This cover closes the front of a motor's main bearing, around the turning shaft. Measure from the mounting face, forwards positive.

It sits in a 107 mm recess whose floor is at -5 mm. Below the floor a 77 mm bore leads to the bearing at -12 mm. A circlip turns with the shaft there, 56 mm across its lugs, with its front at -10.25 mm. The shaft is 45 mm thick up to +3 mm, where customers push on hubs up to 95 mm across; these must turn clear of the cover and its screws.

Four M5 cap screws on a 94 mm circle pass through the cover to a clamping ring behind the bearing. The cover takes their clamping force and, through the ring and the screws, up to 490 N of rearward thrust from the bearing. Some customers will add a 45 x 62 mm shaft seal later, so leave a place for it. Volume is 6,000 a year.

The 490 N of thrust is a light load, but the screws clamp far harder. Tightened to 3 N m, each pulls with about 3 kN and presses on its seat, 8.5 mm across outside and 6.1 mm inside, with 110 MPa; A380 yields at about 160 MPa. So the cover can be a thin A380 die casting, but the 6 N m that is usual for M5 would put 218 MPa on the seats and must not be used. Its back and bore are turned in one chucking; the rest stays as cast.

The front face lies at +2 mm, 1 mm behind the hub. The screw heads sit in pockets down to -3.2 mm, so their 5 mm height ends at +1.8 mm. That leaves 1.8 mm of metal under each head, backed by the recess floor.

A 70 mm boss reaches back to -9.5 mm and stays 0.75 mm in front of the circlip. It gives depth for the seal's seat, 62 mm wide at its mouth and 6 mm deep, over a 2 mm floor. The seat has casting draft, so it must be bored to size before a seal is pressed in.

The 46 mm bore clears the shaft by 0.5 mm all round. Eight pockets, 5 mm deep, take out metal between the screws.

The model, in CadQuery:

```python
"""Bearing cover."""

import math
import cadquery as cq

RECESS_Z = -5
LEAD_IN = 0.5  # chamfer of the rim's rear edge
DIE_STOCK = 0.6
CAP_D, CAP_Z, CAP_BACK_Z, CAP_BOSS_R, CAP_BORE, CAP_EDGE = 106.8, 2, -9.5, 35, 46, 0.8  # face and screw heads stay 1 behind the shaft's collar, clear of a hub
CAP_STEP_R, CAP_STEP_Z, SEAL_SEAT_R, SEAL_SEAT_Z = 38, -1.5, 31, -7.5  # empty seat of a 45 x 62 shaft seal
CAP_POCKET_RADII, CAP_POCKET_ANGLES, CAP_POCKET_DEPTH = (41, 49), (6, 33), 5
CAP_SCREW_R = 47
CAP_SCREW_HOLE = 5.5
CAP_BORE_D = 10
CAP_SEAT_Z = -3.2


def polar(r, angle):
    return r * math.cos(math.radians(angle)), r * math.sin(math.radians(angle))


CAP_SCREWS = [polar(CAP_SCREW_R, 45 + 90 * k) for k in range(4)]


def outline(points):
    """A sketch from its corners; a corner's third number is its radius."""
    sketch = cq.Sketch().polygon([p[:2] for p in points + points[:1]])
    for x, y, radius in (p for p in points if len(p) == 3):
        sketch.reset().vertices(cq.selectors.NearestToPointSelector((x, y, 0))).fillet(radius)
    return sketch.reset()


CAP_BACK = [(CAP_BOSS_R - 0.5, CAP_BACK_Z), (CAP_BOSS_R, CAP_BACK_Z + 0.5), (CAP_BOSS_R, RECESS_Z), (CAP_D / 2 - LEAD_IN, RECESS_Z), (CAP_D / 2 + 1, RECESS_Z + 1 + LEAD_IN)]


def bearing_cover_casting():
    s, (inner, outer), (start, end) = DIE_STOCK, CAP_POCKET_RADII, CAP_POCKET_ANGLES
    profile = outline([
        (CAP_STEP_R, CAP_Z, CAP_EDGE), (CAP_STEP_R - 0.4, CAP_STEP_Z, 1),
        (SEAL_SEAT_R, CAP_STEP_Z, 1), (SEAL_SEAT_R - 0.4, SEAL_SEAT_Z, 1),
        (CAP_BORE / 2 - s + 0.1, SEAL_SEAT_Z), (CAP_BORE / 2 - s - 0.1, CAP_BACK_Z - s),
        (CAP_BOSS_R + s - 0.1, CAP_BACK_Z - s), (CAP_BOSS_R + s + 0.1, RECESS_Z - s, 0.8),
        (CAP_D / 2, RECESS_Z - s), (CAP_D / 2 - 0.2, CAP_Z, CAP_EDGE),
    ])
    casting = cq.Workplane("XZ").placeSketch(profile).revolve(360, (0, 0), (0, 1))

    sector = (
        cq.Sketch()
        .circle(outer)
        .circle(inner, mode="s")
        .polygon([(0, 0), polar(2 * outer, start), polar(2 * outer, end), (0, 0)], mode="i")
        .vertices()
        .fillet(1.2)
        .reset()
    )
    pocket = (
        cq.Workplane("XY", origin=(0, 0, CAP_Z))
        .placeSketch(sector)
        .extrude(-CAP_POCKET_DEPTH, taper=5)
        .faces("<Z")
        .edges()
        .fillet(0.6)
    )
    for k in range(4):
        for angle in (90 * k, 90 * k - start - end):
            casting = casting.cut(pocket.rotate((0, 0, 0), (0, 0, 1), angle))

    screw_hole = (
        cq.Workplane("XZ")
        .polyline([
            (0, CAP_Z), (0, RECESS_Z - s),
            (CAP_SCREW_HOLE / 2, RECESS_Z - s), (CAP_SCREW_HOLE / 2 + 0.3, CAP_SEAT_Z),
            (CAP_BORE_D / 2 - 0.2, CAP_SEAT_Z), (CAP_BORE_D / 2 + 0.2, CAP_Z),
        ])
        .close()
        .revolve(360, (0, 0), (0, 1))
    )
    for x, y in CAP_SCREWS:
        casting = casting.cut(screw_hole.translate((x, y, 0)))
    return casting


machined = (
    cq.Workplane("XZ")
    .polyline([(0, SEAL_SEAT_Z), (CAP_BORE / 2, SEAL_SEAT_Z), (CAP_BORE / 2, CAP_BACK_Z), *CAP_BACK,
               (CAP_D, RECESS_Z), (CAP_D, CAP_BACK_Z - 5), (0, CAP_BACK_Z - 5)])
    .close()
    .revolve(360, (0, 0), (0, 1))
)

result = bearing_cover_casting().cut(machined)
```
